The fixed head of a demolition grapple is a box between a slewing base and a coupler flange 175 mm above it, and this part closes its front and half its right side. Measured from the rotation axis and the base's top, a front cover and a right-hand port plate seat 138 mm out. Each has M10 screws at 160 × 80 mm, centred 63 mm up, in nuts behind the wall with 12.3 mm pilots. The part meets its opposite half on the right at mid-plane, and on the left a curved guard of 189 mm inside radius. A hand must reach in at the front; on the right, a fitting nut 24 mm across flats sits 62 mm forward and 58 mm up, and a 31 mm passage 20 mm forward and 70 mm up. The whole box carries 17 kN·m of tilt at the flange; 300 a year, outdoors.

The wall has to carry tilt and still be open on two faces. I cut it from 6 mm S355 by laser and bend it once, to 15 mm inside radius. A full U for both halves would be so deep that it strikes the press brake's ram, so the seam at mid-plane suits the process.

An unbroken square box 276 mm across with 6 mm walls would see only 30 MPa from 17 kN·m, so the openings matter more than the thickness. The front window is 136 × 92 mm with 20 mm corners, which leave about 9 mm of steel to the nut holes. On the right, my half of the port window is 58 mm high and reaches 79 mm forward, past the fitting's nut. Its 28 mm corners are needed: a square corner would break into the lower nut hole. The six nut holes are 12.5 mm, to locate the pilots. The left end stops 129 mm to the left of the axis, just inside the guard.

CAD program (FreeCAD, mm):

```python
"""Front wall."""

import math
import FreeCAD as App
import Part
from FreeCAD import Vector


def polar(radius, angle, about=(0, 0)):
    return about[0] + radius * math.cos(math.radians(angle)), about[1] + radius * math.sin(math.radians(angle))


def pattern(x, y):
    return [(-x, -y), (x, -y), (x, y), (-x, y)]


WALL_T, WALL_H, WALL_OUT, WALL_BEND = 6, 175, 138, 15
GUARD_R = 195
WALL_END = math.sqrt((GUARD_R - WALL_T) ** 2 - WALL_OUT**2) - 0.2
HEAD_COVER_Z = 63
HEAD_SCREWS = [(x, HEAD_COVER_Z + z) for x, z in pattern(80, 40)]
PORT_Z = 58
HEAD_WINDOW, PORT_WINDOW = (HEAD_COVER_Z, 136, 92, 20), (PORT_Z, 158, 58, 28)  # height of the middle, and sizes
WELD_NUT_HOLE = 12.5

centre = WALL_OUT - WALL_T - WALL_BEND


def bend(radius):
    return Part.Arc(*(Vector(*polar(radius, angle, (centre, -centre)), 0) for angle in (-90, -45, 0))).toShape()


# two halves that meet behind the port plate, as a U so deep would strike the brake's ram
inner = WALL_OUT - WALL_T
profile = Part.Wire([
    Part.makeLine(Vector(-WALL_END, -WALL_OUT, 0), Vector(centre, -WALL_OUT, 0)),
    bend(WALL_BEND + WALL_T),
    Part.makeLine(Vector(WALL_OUT, -centre, 0), Vector(WALL_OUT, 0, 0)),
    Part.makeLine(Vector(WALL_OUT, 0, 0), Vector(inner, 0, 0)),
    Part.makeLine(Vector(inner, 0, 0), Vector(inner, -centre, 0)),
    bend(WALL_BEND),
    Part.makeLine(Vector(centre, -inner, 0), Vector(-WALL_END, -inner, 0)),
    Part.makeLine(Vector(-WALL_END, -inner, 0), Vector(-WALL_END, -WALL_OUT, 0)),
])
wall = Part.Face(profile).extrude(Vector(0, 0, WALL_H))

depth = WALL_OUT + 1

z, width, height, radius = HEAD_WINDOW
window = Part.makeBox(width, depth, height, Vector(-width / 2, -depth, z - height / 2))
window = window.makeFillet(radius, [e for e in window.Edges if e.BoundBox.YLength > depth / 2 and e.BoundBox.XLength < 1 and e.BoundBox.ZLength < 1])
cutters = [window]

z, width, height, radius = PORT_WINDOW
window = Part.makeBox(depth, width, height, Vector(0, -width / 2, z - height / 2))
window = window.makeFillet(radius, [e for e in window.Edges if e.BoundBox.XLength > depth / 2 and e.BoundBox.YLength < 1 and e.BoundBox.ZLength < 1])
cutters.append(window)

for across, z in HEAD_SCREWS:
    cutters.append(Part.makeCylinder(WELD_NUT_HOLE / 2, depth, Vector(across, 0, z), Vector(0, -1, 0)))
    cutters.append(Part.makeCylinder(WELD_NUT_HOLE / 2, depth, Vector(0, across, z), Vector(1, 0, 0)))

for cutter in cutters:
    wall = wall.cut(cutter)

result = wall.removeSplitter()
Part.show(result)
```
